- Job: take the pull along the underside of a rubber prosthetic foot when its toes bend up 25 degrees at push-off.
- It lies flat between a rubber tread below and a hard rubber heel cup and foam above, and all are cured together with a rubber skin.
- At this level the foot is about 225 mm long and 90 mm wide. The skin must close round the layer, so that no edge shows.
- The firm foam ends on a slant, about 148 mm ahead of the ankle's axis on the big toe's side and 102 mm on the little toe's; ahead of it are only soft toes.
- A sandal slit, 2.5 mm wide with a 5 mm eye, passes through the foot beside the big toe. Its walls must be rubber.
- Each step presses on it with 700 N; the foot gets wet.
- 16,000 a year.

What is needed is strong in tension, bends freely and bonds to rubber: rubberised nylon cord fabric, die cut from flat sheet. One layer of 1 mm is thin enough to follow the toes.

The piece is about 210 mm long and 78 mm wide. It starts under the heel and runs on past the end of the firm foam into the toes, so it bridges the place where the foot would otherwise bend on soft rubber alone. Its edge stays inside the foot's outline, which leaves room for the skin to close round it.

At the sandal slit the fabric is cut back by 2 mm on every side. The slot is therefore 6.5 mm wide, with an eye of 9 mm, and the post rubs on rubber, not on cut cord ends through which water could creep.

The model, in FreeCAD:

```python
"""Sole ply. It runs on past the forefoot block of firm foam, and takes the pull when the toes bend.

The origin lies on the ankle's axis, at the ply's underside. The foot's length is turned 36 degrees from Y: the toes point to -Y and partly to -X.
"""

import math
import FreeCAD as App
import Part
from FreeCAD import Vector

STATIONS = [k * math.pi / 8 for k in range(1, 8)]
TOE_SPLAY = 14  # the toes point outward
ON_TOES = App.Placement(Vector(), App.Rotation(Vector(0, 0, 1), TOE_SPLAY))
ROOT_SLANT = 22
ON_BREAK = App.Placement(Vector(), App.Rotation(Vector(0, 0, 1), TOE_SPLAY + ROOT_SLANT))  # the piece's own X lies along the slanted front end of the firm foam
CLEFTS = [(-21, -175, 46), (-4.5, -170, 42), (9.5, -162, 38), (22.5, -150, 32)]  # x, y of the mouth, length
SLIT_DEPTH, SLIT_WIDTH, SLIT_EYE = 36, 2.5, 5  # beside the big toe: a sandal's post snaps into the eye at its end
CORD = 1
SHELL = 2
PLY_COVER = 2  # rubber between the sole ply and the slit
CORE_PLAN = (0, 11, 40.5, 11, -165, -1.5, -14, -19.5, -19.5, -21.5, -17, -5, 22, 29.5, 32, 41, 53, 47, 25)  # the template round which heel and forefoot block are cut: height, heel end (x, y), toe end (x, y), then x of the inner and of the outer side at seven stations from heel to toe


def contour(ring):
    """The smooth closed curve through a ring of points."""
    curve = Part.BSplineCurve()
    curve.interpolate(Points=ring, PeriodicFlag=True, Parameters=[float(k) for k in range(len(ring) + 1)])
    return curve


def foot_ring(z, heel_x, heel_y, toe_x, toe_y, *xs):
    ys = [heel_y + (toe_y - heel_y) * (1 - math.cos(t)) / 2 for t in STATIONS]
    inner, outer = ([Vector(x, y, z) for x, y in zip(side, ys)] for side in (xs[:7], xs[7:]))
    return [Vector(heel_x, heel_y, z), *inner, Vector(toe_x, toe_y, z), *outer[::-1]]


def slit_plan(more=0):
    """The slit for a sandal's post, grown by more: its inner side, the top of its eye, its outer side.

    Each side runs from the eye to beyond the toe end.
    """
    x, y = CLEFTS[0][0], CLEFTS[0][1] + SLIT_DEPTH - SLIT_EYE / 2
    radius = SLIT_EYE / 2 + more
    half = SLIT_WIDTH / 2 + more
    drop = math.sqrt(radius**2 - half**2)
    inner, outer = (
        [ON_TOES.multVec(Vector(x + dx, y - dy, 0)) for dy in (drop, 2 * SLIT_DEPTH)]
        for dx in (-half, half)
    )
    return inner, ON_TOES.multVec(Vector(x, y + radius, 0)), outer


def block_plan(more=0):
    """The template of the heel and forefoot blocks, grown by more."""
    ring = foot_ring(*CORE_PLAN)
    grown = []
    for k, p in enumerate(ring):
        normal = (ring[(k + 1) % len(ring)] - ring[k - 1]).cross(Vector(0, 0, 1))
        normal.normalize()
        grown.append(p + normal * more)
    return contour(grown)


def sole_ply_outline():
    curve = block_plan(SHELL)
    inner, eye_top, outer = slit_plan(PLY_COVER)

    # where the slit's sides meet the template
    edge = curve.toShape()
    u_inner, u_outer = (
        curve.parameter(Part.makeLine(*side).distToShape(edge)[1][0][0]) for side in (inner, outer)
    )

    # from the slit's outer side round the heel to its inner side
    period = curve.LastParameter - curve.FirstParameter
    curve.segment(u_outer, u_inner + period)
    return Part.Face(Part.Wire([
        curve.toShape(),
        Part.makeLine(curve.EndPoint, inner[0]),
        Part.Arc(inner[0], eye_top, outer[0]).toShape(),
        Part.makeLine(outer[0], curve.StartPoint),
    ]))


part = sole_ply_outline().extrude(Vector(0, 0, CORD))

result = part.transformed(ON_BREAK.inverse().toMatrix())
Part.show(result)
```
